The piston drives a gripper's wedge both ways through a central stem. Datum: the rear face that lands on the flange, forward positive.

It runs in a 92 mm hard-anodised cylinder and moves 14.5 mm, in a space 27 mm long between its two stops. The stem guides it; the piston itself must not touch the cylinder. The stem is 19.94 mm across, ends at +9.5 mm and has an M8 thread for a 25 mm countersunk screw. A 2.4 mm hole in its end, at radius 7.7 and 0°, takes a 2 x 8 mm spring pin, 3.5 mm deep.

Six springs, 24 mm outside, press from behind at radius 29, every 60° from 0°, with up to 217 N each. Their ends stand at +6 mm.

Up to 7 bar acts on either side, two million double strokes a year. Seals available: X-ring 85.32 x 3.53 and O-ring 9 x 1.5. Build rate: 400 yearly.

The space of 27 mm less 14.5 mm of travel fixes the height at 12.5 mm. Aluminium 6061-T6 keeps the moving mass low. Rim, seal groove and stem seat are turned in one chucking, so they run true to each other.

The rim is 91.7 mm, which leaves 0.15 mm all round, and only the X-ring rubs. Its groove is 85.8 mm at the bottom; the 3.53 mm cord is squeezed to 3.1 mm, about 12%.

The stem sits 3 mm deep. Below it a small seat holds the O-ring round the screw, where air could leak along the thread. A 2 mm hole, 4.5 mm deep, grips the spring pin, which keeps the spring seats in line.

Those seats are 25 mm wide and 5 mm deep, with a 1 mm lead-in for the coils. They leave 1.4 mm to the seal groove and at least 5.5 mm of floor.

The part in build123d (millimetres):

```python
"""Piston."""

import math
from build123d import *

EDGE = 0.5  # chamfer of turned rims
SEAM_EDGE = 0.3
DRILL_POINT = 140
SPRING_COUNT, SPRING_R, SPRING_POCKET_D, SPRING_SEAT_H, SPRING_SEAT_LEAD = 6, 29, 25, 5, 1
SPRING_ANGLES = tuple(n * 360 / SPRING_COUNT for n in range(SPRING_COUNT))
STEM_D = 20
CLOCK_PIN_D = 2
CLOCK_PIN_R = 7.7
CLOCK_SEAT_H = 4.5
PISTON_D = 91.7  # the stem carries it clear of the cylinder
PISTON_HUB_D, PISTON_HUB_H = 28, 1
PISTON_RIM_Z = 11.5
PISTON_STEP_D, PISTON_STEP_Z = 76, 12
PISTON_BOSS_D, PISTON_H = 35, 12.5
PISTON_SEAT_H = 3
PISTON_HOLE_D, PISTON_SINK_D = 8.4, 18.4
O_RING_SEAT_D = 12.2
O_RING_SEAT_H = 1.2
PISTON_GROOVE_D, PISTON_GROOVE_W, PISTON_GROOVE_Z = 85.8, 4.15, 5.2


def tan(degrees):
    return math.tan(math.radians(degrees))


def polar(r, angle):
    return r * math.cos(math.radians(angle)), r * math.sin(math.radians(angle))


def from_rear(r, angle, z=0):
    """A place whose z points to the rear."""
    return Pos(*polar(r, angle), z) * Rot(180, 0, 0)


def turned(outline):
    """The solid that an outline of (radius, z) sweeps about z."""
    with BuildPart() as solid:
        with BuildSketch(Plane.XZ):
            Polygon(*outline, align=None)
        revolve(axis=Axis.Z)
    return solid.part


def stepped_hole(*steps, mouth=0, point=180):
    """A hole down from z = 0 in steps of (diameter, depth), countersunk to the diameter mouth, and ending in the drill's point."""
    r = steps[0][0] / 2
    outline, top = ([(0, 0), (mouth / 2, 0)], r - mouth / 2) if mouth else ([(0, 0)], 0)
    for d, depth in steps:
        outline += [(d / 2, top), (d / 2, -depth)]
        top = -depth
    return turned(outline + [(0, top - steps[-1][0] / 2 * tan(90 - point / 2))])


def cut(tool, *places):
    with Locations(*places):
        add(tool, mode=Mode.SUBTRACT)


def piston_outline():
    r, hub, boss, seat_z = PISTON_D / 2, PISTON_HUB_D / 2, PISTON_BOSS_D / 2, PISTON_H - PISTON_SEAT_H
    return [(PISTON_HOLE_D / 2, (PISTON_SINK_D - PISTON_HOLE_D) / 2), (PISTON_SINK_D / 2, 0), (hub, 0), (hub + PISTON_HUB_H, PISTON_HUB_H), (r - EDGE, PISTON_HUB_H), (r, PISTON_HUB_H + EDGE),
            (r, PISTON_RIM_Z - EDGE), (r - EDGE, PISTON_RIM_Z), (PISTON_STEP_D / 2 + EDGE, PISTON_RIM_Z), (PISTON_STEP_D / 2, PISTON_STEP_Z), (boss, PISTON_STEP_Z),
            (boss - EDGE, PISTON_H), (STEM_D / 2 + SEAM_EDGE, PISTON_H), (STEM_D / 2, PISTON_H - SEAM_EDGE), (STEM_D / 2, seat_z),
            (O_RING_SEAT_D / 2, seat_z), (O_RING_SEAT_D / 2, seat_z - O_RING_SEAT_H), (PISTON_HOLE_D / 2, seat_z - O_RING_SEAT_H)]


with BuildPart() as piston:
    with BuildSketch(Plane.XZ):
        Polygon(*piston_outline(), align=None)
        with Locations((PISTON_GROOVE_D / 2, PISTON_GROOVE_Z)):
            Rectangle(PISTON_D / 2, PISTON_GROOVE_W, align=(Align.MIN, Align.MIN), mode=Mode.SUBTRACT)
    revolve(axis=Axis.Z)
    cut(stepped_hole((SPRING_POCKET_D, SPRING_SEAT_H), mouth=SPRING_POCKET_D + 2 * SPRING_SEAT_LEAD), *[from_rear(SPRING_R, angle, PISTON_HUB_H) for angle in SPRING_ANGLES])
    cut(stepped_hole((CLOCK_PIN_D, CLOCK_SEAT_H), point=DRILL_POINT), Pos(CLOCK_PIN_R, 0, PISTON_H - PISTON_SEAT_H))

result = piston.part
```
